- Front cover of the power inlet box on an industrial control unit; it carries the power plug.
- Datum: the plug's axis and the box's rim.
- Box (glass-filled nylon): rim 47.4 mm wide, 35.2 mm high at the sides, arching to 42 mm in the middle. A gasket lies in the rim.
- Four 2.9 mm tapping screws, 18.8 mm to each side of the axis and 13.2 mm above and below it; heads 5.5 mm across.
- Plug: M12 × 1, screwed in from the front, 14 mm hexagon, sealed by an 11 × 1 O-ring under it. Its shell is at functional earth.
- Room behind the cover: 12 mm deep, shared with the plug's leads.
- Load: cables are screwed on and tugged. IP65, −5 to 50 °C.
- 20,000 a year.

The plug's fine thread takes the tightening torque and the cable's tug, so the cover is metal. Die-cast aluminium A380 suits 20,000 a year, and the plug's shell earths it.

The plate follows the box's outline and is 3 mm thick, with 3° of draft and a 0.6 mm chamfer round the front. That alone is too thin for the plug, so an 18 mm boss adds 3 mm behind it. The hole is cast at 10.4 mm, then drilled out and tapped M12 × 1.

In front, a recess 12.6 mm wide and 1.4 mm deep holds the O-ring under the hexagon. That leaves 4.6 mm of thread, between four and five turns.

The screw holes are 3.4 mm, with 6.2 mm recesses 1.7 mm deep, so the heads are partly sunk and 1.3 mm of metal remains under them. The back is flat outside the boss, so it closes evenly on the rim and its gasket.

The model, in CadQuery:

```python
"""Power cover. The plug's axis runs along Y at x = 25, z = 24.3; the back meets the box's rim at y = 0 and the front faces -Y."""

import cadquery as cq

DRAFT = 3
MODULE = 50
BOX_HALF = 23.7
BOX_Z = 24.3
LID = 3
PLUG_NECK = 1.4
BOX_SCREWS = [(u, v) for u in (-18.8, 18.8) for v in (-13.2, 13.2)]  # from the middle of the cover


def plane_at(y):
    """The workplane across Y at the middle of the cover; its normal is -Y."""
    return cq.Workplane("XZ", origin=(MODULE / 2, y, BOX_Z))


def box_outline():
    half, corner, crown = BOX_HALF, 17.6, 21
    return (
        cq.Sketch()
        .arc((half, corner), (0, crown), (-half, corner))
        .segment((-half, corner), (-half, -corner))
        .arc((-half, -corner), (0, -crown), (half, -corner))
        .segment((half, -corner), (half, corner))
        .assemble()
        .vertices()
        .fillet(1.5)
    )


def power_cover_casting():
    """The casting, but for its 10.4 mm cast hole, which isn't modelled: the M12 hole takes its place."""
    lid = plane_at(0).placeSketch(box_outline()).extrude(LID, taper=DRAFT)
    lid = lid.faces("<Y").edges().chamfer(0.6)
    boss = plane_at(0).circle(18 / 2).extrude(-3, taper=DRAFT)
    return (
        lid.union(boss)
        # seat of the plug's ring
        .copyWorkplane(plane_at(-LID))
        .circle(12.6 / 2)
        .cutBlind(-PLUG_NECK, taper=DRAFT)
        .copyWorkplane(plane_at(-LID))
        .pushPoints(BOX_SCREWS)
        .circle(6.2 / 2)
        .cutBlind(-(LID - 1.3), taper=DRAFT)
        .copyWorkplane(plane_at(-1.3))
        .pushPoints(BOX_SCREWS)
        .circle(3.4 / 2)
        .cutBlind(-1.3, taper=DRAFT)
    )


result = (
    power_cover_casting()
    .copyWorkplane(plane_at(-LID))
    .circle(12 / 2)
    .cutBlind(-(LID + 3))  # M12 x 1
)
```
